Design the lid of a fibre cleaver. Datum: its underside when shut; y = 0 at the fibre, positive toward the hinge; x along the fibre.

- Hinge: 3.96 mm shaft at y 34, z -6, its 5.4 mm head seated at x 18.5. The fixed support is 20 mm wide, centred at x -7.5, plus 1 mm of washers at its right. At 116° the lid stops on the support's rear face, 3.3 mm behind the axis.
- Clamp bars, 20.5 x 4 mm: at x 5.75 and 20.25, mounted at z -2.5 with M2 screws 16.5 mm apart.
- Anvil, 5.92 x 16.92 mm: slides vertically at x 13.
- Presser post, 8 mm, with ears 10.4 x 2.4 mm: at x -13.5, lifts 4 mm.
- Both are sprung from a 45 x 25 mm cap, its ceiling at z 10.5. A 2.2 mm screw from below holds it at x 0, y 0; 3.4 mm pegs locate it at x -2, y -5.6 and x 1.2, y 5.6.
- Magnet yoke, 20 x 5 x 9.7 mm: y -21.8, lower face at z -8.5, held from the front by two M2.5 screws 10.5 mm apart at z -2.8.
- Lid spring, 0.7 mm wire: its leg slants up from the hinge, and its tip bears on the lid at x -4.8, y 18, z 1.5.
- Lever arms: pivot at y -21.8, z -0.5, outside x ±17.5, and swing 45°.

Forcing the open lid loads the shaft with 650 N. 6,000 a year.

So many seats at different levels call for a casting. I use zinc, die cast and nickel plated, then machine the clamp seats, lugs, yoke bay and the two plunger guides. The guides stay bare, so plating does not eat their play.

The plate is 46 mm wide and 7 mm thick. That full thickness guides the anvil in a 6 x 17 mm window. The post needs more, so a slotted collar carries its 8.2 mm bore up to z 9; the slot's floor, at 3.5 mm, catches the ears. Round the collar the top is hollowed to a 3.5 mm floor under the cap.

A nose 35 mm wide reaches 6.5 mm down round the yoke, and its 4 mm side walls take the M3 pivot screws. Hollows beside it have flats that stop the arms.

The lugs have a 4.5 mm radius. The left one, 5.1 mm wide, sees about 325/(2 x 2.5 x 5.1) ≈ 13 MPa. A 9 x 2 mm flat on the heel spreads the stop's load.

The part in FreeCAD (millimetres):

```python
"""Lid."""

import FreeCAD as App
import Part
from FreeCAD import Vector
from math import asin, cos, degrees, radians, sin, tan

DRAFT, CORE_DRAFT = 1, 2
CLEAR = {2: 2.4, 2.5: 2.9, 3: 3.4, 4: 4.5}  # clearance holes
PITCH = {2: 0.4, 2.5: 0.45, 3: 0.5, 4: 0.7}
FRONT = -27
DECK_REAR = 29
DECK = 38
SEAT = DECK - 2  # floor under the lower clamps; like DECK, FIBRE_Z, HINGE_Z and LID_Z, a height above the underside of the cleaver's body
GROOVE_W = 3
GROOVE_DEPTH = 1.5
GROOVE_FRONT = 13.5
LID_GROOVE_X = -4.4
FIBRE_Z, BLADE_X, CLAMP_SPAN = DECK + 2, 13, 14.5
CLAMPS_X = (BLADE_X - CLAMP_SPAN / 2, BLADE_X + CLAMP_SPAN / 2)
BAR_W = 4
BAR_PITCH = 16.5
CLAMP_SCREWS = [(x, s * BAR_PITCH / 2) for x in CLAMPS_X for s in (-1, 1)]
HINGE_Y, HINGE_Z, LID_Z, LID_OPEN = 34, 40.5, 46.5, 116
HINGE_DROP, HEEL = LID_Z - HINGE_Z, 4.7
SUPPORT_X = -7.5
SUPPORT_W = 20
HEEL_LAND, HEEL_W = 2, 9
WAVE_H = 0.5
SHIM_T = 0.5
BORE_D = 4
HEAD_X = 18.5
HEAD_BORE = 7
LID_W, LID_T, LID_FRONT, LID_REAR, LID_BACK_R, LID_EDGE_R = 46, 7, -25.5, HINGE_Y + HEEL, 3, 0.5
LUG_R, LUG_BLEND, LUG_LEFT, LUG_RIGHT = 4.5, 3, -22.6, 20.3
LUGS = [(LUG_LEFT, SUPPORT_X - SUPPORT_W / 2), (SUPPORT_X + SUPPORT_W / 2 + SHIM_T + WAVE_H, LUG_RIGHT)]
NOSE_W, NOSE_REAR, NOSE_H, NOSE_BAY_W, NOSE_BAY_REAR, NOSE_R = 35, -15.7, 6.5, 27, -19.3, 2.7
NOSE_BAY_ROOF = 1.8  # the pivot screws' holes come out whole under it
BOSS_H, BOSS_L, BOSS_W = LID_Z - FIBRE_Z - (FIBRE_Z - SEAT), BAR_PITCH + BAR_W, 5.2
BOSS_THREAD = 4.5
CORE_LEFT, CORE_RIGHT, CORE_L, CORE_FLOOR = -20.5, 8, 21, 3.5  # hollow under the cap
REAR_CORES, REAR_CORE_Z, REAR_CORE_DEPTH = [(-21, -7.5), (2, 21)], (1.4, 4.4), 11
TOP_PANEL, UNDER_PANEL, PANEL_DEPTH = (-21, 21, 15, 31), (-22, -6.7, 10.7, 25.3), 0.3
EJECTORS, EJECTOR_D, EJECTOR_DEPTH = [(-20, -10), (-20, 6.4), (17.3, 18.2)], 4.8, 0.1
NOSE_EJECTORS, NOSE_EJECTOR_D = [(-15.2, -18.1), (15.2, -18.1)], 3
PEGS, PEG_HOLE = [(-2, -5.6), (1.2, 5.6)], 3.6
SIDE_HOLE_AT, SIDE_HOLE_D, SIDE_HOLE_DEPTH = (21, 4), 2.5, 4
HOLDER_PITCH = 10.5
HOLDER_SCREW_Z = -2.8
SCOOP_R = 2.3
ANVIL_W = 6
ANVIL_L = 17
ANVIL_R = 1.5
POST_X = -13.5
POST_BODY_D = 8
POST_PLAY = 0.2
COLLAR_D, COLLAR_TOP, COLLAR_SLOT = 10.6, 9, 3  # the post's guide under the cap
PIVOT_Y, PIVOT_Z, LEVER_SWING = -21.8, -0.5, 45
ARM_R = 5
ARM_END_R = 3.7
ARM_REACH = 14.4
ARM_ANGLE = 165.5
ARM_BACK = ARM_ANGLE - 90 + degrees(asin((ARM_R - ARM_END_R) / ARM_REACH))  # the way that the arm's back faces
CHEEK_SCOOP_R = 5.6
CHEEK_REACH = 4.6  # the raised arm's back lies flat on the lid's cheek, this far along
CHEEK_WAY = radians(ARM_BACK - LEVER_SWING)
CHEEK = [
    (
        PIVOT_Y + ARM_R * cos(CHEEK_WAY) - s * sin(CHEEK_WAY),
        PIVOT_Z + ARM_R * sin(CHEEK_WAY) + s * cos(CHEEK_WAY),
    )
    for s in (0, CHEEK_REACH)
]
CHEEK_Y = CHEEK[1][0]

UP = Vector(0, 0, 1)
FLAT = (UP, 0)  # x and y, levels along z
ACROSS = (Vector(1, 1, 1), 120)  # y and z, levels along x
FACING = (Vector(1, 0, 0), 90)  # x and z, levels toward the front


def insets(start, end, taper):
    """The lower and the upper level, each with how far the walls have come in there."""
    return sorted([(start, 0), (end, abs(end - start) * tan(radians(taper)))])


def column(r, start, end, taper=0, sweep=360):
    """A round column on the z axis, or a sector of one."""
    (low, a), (high, b) = insets(start, end, taper)
    if taper:
        return Part.makeCone(r - a, r - b, high - low, Vector(0, 0, low), UP, sweep)
    return Part.makeCylinder(r, high - low, Vector(0, 0, low), UP, sweep)


def pad(x0, x1, y0, y1, start, end, r=0, taper=0, on=FLAT, rounded=4):
    """A rectangle between its sides, extruded from one level to another; its walls lean in by the taper."""
    (low, a), (high, b) = insets(start, end, taper)
    # a wedge rises along y, so it is stood up
    body = Part.makeWedge(
        x0 + a, low, -y1 + a, -y1 + b, x0 + b,
        x1 - a, high, -y0 - a, -y0 - b, x1 - b,
    ).rotated(Vector(), Vector(1, 0, 0), 90)
    if r:
        # corners counterclockwise, the two at the rear first
        corners = [(x1 - r, y1 - r), (x0 + r, y1 - r), (x0 + r, y0 + r), (x1 - r, y0 + r)]
        notches, rounds = [], []
        for i, (x, y) in enumerate(corners[:rounded]):
            notch = Part.makeBox(2 * r, 2 * r, high - low, Vector(0, 0, low))
            notches.append(notch.rotated(Vector(), UP, 90 * i).translated(Vector(x, y, 0)))
            sector = column(r, start, end, taper, 90)
            rounds.append(sector.rotated(Vector(), UP, 90 * i).translated(Vector(x, y, 0)))
        body = body.cut(notches).fuse(rounds).removeSplitter()
    return body.rotated(Vector(), *on)


def rod(points, d, start, end, taper=0, on=FLAT):
    """Circles, extruded from one level to another."""
    rods = [column(d / 2, start, end, taper).translated(Vector(x, y, 0)) for x, y in points]
    return Part.makeCompound(rods).rotated(Vector(), *on)


def plate(points, x0, x1):
    """An outline in y and z, extruded along x."""
    outline = Part.makePolygon([Vector(x0, y, z) for y, z in [*points, points[0]]])
    return Part.Face(outline).extrude(Vector(x1 - x0, 0, 0))


def blind_thread(points, d, start, depth):
    """A tapped hole, with its core hole two pitches deeper."""
    core = rod(points, d - PITCH[d], start, start + depth + 2 * PITCH[d])
    return rod(points, d, start, start + depth).fuse(core)


def polar(r, angle):
    return r * cos(radians(angle)), r * sin(radians(angle))


holder_screws = [(s * HOLDER_PITCH / 2, HOLDER_SCREW_Z) for s in (-1, 1)]

lid = pad(-LID_W / 2, LID_W / 2, LID_FRONT, LID_REAR, 0, LID_T, taper=DRAFT)
lid = lid.makeFillet(
    LID_BACK_R, [e for e in lid.Edges if e.BoundBox.ZMin > 1 and e.BoundBox.YMin > HINGE_Y]
)
lid = lid.makeFillet(
    LID_EDGE_R,
    [e for e in lid.Edges if e.BoundBox.ZMin > 1 and abs(e.CenterOfMass.x) > NOSE_W / 2],
)
for x0, x1 in ((-LID_W, -NOSE_W / 2), (NOSE_W / 2, LID_W)):  # room for the lever's arms
    lid = lid.cut(pad(x0, x1, FRONT - LID_T, CHEEK_Y, 0, LID_T, taper=-DRAFT))

# the lever's arms turn in these hollows, and stop on their flats
for side in (-1, 1):
    x0, x1 = side * NOSE_W / 2, side * (NOSE_W / 2 + LID_T)
    scoop = rod([(PIVOT_Y, PIVOT_Z)], 2 * CHEEK_SCOOP_R, x0, x1, on=ACROSS)
    flat = plate([(PIVOT_Y, PIVOT_Z), *CHEEK], x0, x1)
    lid = lid.cut(scoop.fuse(flat))

# nose round the magnet
lid = lid.fuse(
    pad(-NOSE_W / 2, NOSE_W / 2, LID_FRONT, NOSE_REAR, 0, -NOSE_H, NOSE_R, DRAFT, rounded=2)
)
lid = lid.cut(
    pad(-NOSE_BAY_W / 2, NOSE_BAY_W / 2, FRONT - LID_T, NOSE_BAY_REAR, -NOSE_H, NOSE_BAY_ROOF, NOSE_R)
)
# scoops behind the magnet's screws
for x, _ in holder_screws:
    scoop = Part.makeSphere(SCOOP_R, Vector(x, NOSE_REAR + SCOOP_R / 2, -SCOOP_R / 4))
    lid = lid.cut(scoop.common(pad(-NOSE_W, NOSE_W, NOSE_REAR, 0, -LID_T, LID_T)))

# hinge lugs
for x0, x1 in LUGS:
    sides = Part.makePolygon(
        [
            Vector(x0, HINGE_Y + LUG_R, -HINGE_DROP),
            Vector(x0, LID_REAR, 0),
            Vector(x0, HINGE_Y, 0),
            Vector(x0, HINGE_Y, 1),
            Vector(x0, HINGE_Y - HEEL - LUG_BLEND - 1, 1),
            Vector(x0, HINGE_Y - HEEL - LUG_BLEND - 1, 0),
            Vector(x0, HINGE_Y - HEEL, 0),
            Vector(x0, HINGE_Y - LUG_R, -HINGE_DROP),
        ]
    )
    end = Part.Arc(
        Vector(x0, HINGE_Y - LUG_R, -HINGE_DROP),
        Vector(x0, HINGE_Y, -HINGE_DROP - LUG_R),
        Vector(x0, HINGE_Y + LUG_R, -HINGE_DROP),
    ).toShape()
    lug = Part.Face(Part.Wire([*sides.Edges, end])).extrude(Vector(x1 - x0, 0, 0))
    root = Vector((x0 + x1) / 2, HINGE_Y - HEEL, 0)
    blend = min(lug.Edges, key=lambda e: e.CenterOfMass.distanceToPoint(root))
    lid = lid.fuse(lug.makeFillet(LUG_BLEND, [blend]))

# the heel's land
land_y, land_z = polar(HEEL_LAND, LID_OPEN + 90)
lid = lid.fuse(
    plate(
        [(LID_REAR, 0), (LID_REAR - 2 * HEEL_LAND, 0), (LID_REAR + land_y, land_z)],
        SUPPORT_X - HEEL_W / 2,
        SUPPORT_X + HEEL_W / 2,
    )
)
for x in CLAMPS_X:
    lid = lid.fuse(pad(x - BOSS_W / 2, x + BOSS_W / 2, -BOSS_L / 2, BOSS_L / 2, 0, -BOSS_H, 0.5, DRAFT))

# marks in the underside, and the groove for the spring's leg
lid = lid.cut(pad(*UNDER_PANEL, 0, PANEL_DEPTH, 1.5))
lid = lid.cut(rod(EJECTORS, EJECTOR_D, 0, EJECTOR_DEPTH))
lid = lid.cut(rod(NOSE_EJECTORS, NOSE_EJECTOR_D, -NOSE_H, EJECTOR_DEPTH - NOSE_H))
w = GROOVE_W / 2
floor_w = w - GROOVE_DEPTH * tan(radians(10))
y0, y1 = GROOVE_FRONT + w, DECK_REAR - w
section = Part.makePolygon(
    [
        Vector(LID_GROOVE_X - w, y0, 0),
        Vector(LID_GROOVE_X + w, y0, 0),
        Vector(LID_GROOVE_X + floor_w, y0, GROOVE_DEPTH),
        Vector(LID_GROOVE_X - floor_w, y0, GROOVE_DEPTH),
        Vector(LID_GROOVE_X - w, y0, 0),
    ]
)
groove = Part.Face(section).extrude(Vector(0, y1 - y0, 0))
groove_end = column(w, 0, GROOVE_DEPTH, 10, 180)
groove = groove.fuse(
    [
        groove_end.translated(Vector(LID_GROOVE_X, y1, 0)),
        groove_end.rotated(Vector(), UP, 180).translated(Vector(LID_GROOVE_X, y0, 0)),
    ]
)
lid = lid.cut(groove.removeSplitter())

# the top: name panel, hollow under the cap, and the holes that open into it
lid = lid.cut(pad(*TOP_PANEL, LID_T, LID_T - PANEL_DEPTH, 1))
lid = lid.cut(pad(CORE_LEFT, CORE_RIGHT, -CORE_L / 2, CORE_L / 2, LID_T, CORE_FLOOR, 2, CORE_DRAFT))
# rear hollows thin the casting over the lugs
for x0, x1 in REAR_CORES:
    lid = lid.cut(pad(x0, x1, *REAR_CORE_Z, -LID_REAR, REAR_CORE_DEPTH - LID_REAR, 1, CORE_DRAFT, FACING))
# the collar's seam is turned into its slot
collar = rod([(POST_X, 0)], COLLAR_D, CORE_FLOOR, COLLAR_TOP, DRAFT)
lid = lid.fuse(collar.rotated(Vector(POST_X, 0, 0), UP, 90))
lid = lid.cut(
    pad(
        POST_X - COLLAR_SLOT / 2,
        POST_X + COLLAR_SLOT / 2,
        -COLLAR_D,
        COLLAR_D,
        CORE_FLOOR,
        COLLAR_TOP,
        taper=-CORE_DRAFT,
    )
)
lid = lid.cut(rod([(POST_X, 0)], POST_BODY_D + POST_PLAY, 0, COLLAR_TOP))
lid = lid.cut(rod(PEGS, PEG_HOLE, 0, CORE_FLOOR, -CORE_DRAFT))
lid = lid.cut(rod([(0, 0)], CLEAR[2], 0, CORE_FLOOR, -CORE_DRAFT))
w, l = ANVIL_W / 2, ANVIL_L / 2
lid = lid.cut(pad(BLADE_X - w, BLADE_X + w, -l, l, LID_T, 0, ANVIL_R))

lid = lid.cut(rod([(HINGE_Y, -HINGE_DROP)], BORE_D, -LID_W, LID_W, on=ACROSS))
lid = lid.cut(rod([(HINGE_Y, -HINGE_DROP)], HEAD_BORE, HEAD_X, LID_W, on=ACROSS))
lid = lid.cut(rod(CLAMP_SCREWS[:2], 2, -BOSS_H, CORE_FLOOR))
lid = lid.cut(blind_thread(CLAMP_SCREWS[2:], 2, -BOSS_H, BOSS_THREAD))
lid = lid.cut(rod(holder_screws, 2.5, -NOSE_BAY_REAR, -NOSE_REAR, on=FACING))
lid = lid.cut(rod([(PIVOT_Y, PIVOT_Z)], 3, -NOSE_W / 2, NOSE_W / 2, on=ACROSS))
lid = lid.cut(rod([SIDE_HOLE_AT], SIDE_HOLE_D, LID_W / 2, LID_W / 2 - SIDE_HOLE_DEPTH, on=ACROSS))

result = lid.removeSplitter()
Part.show(result)
```
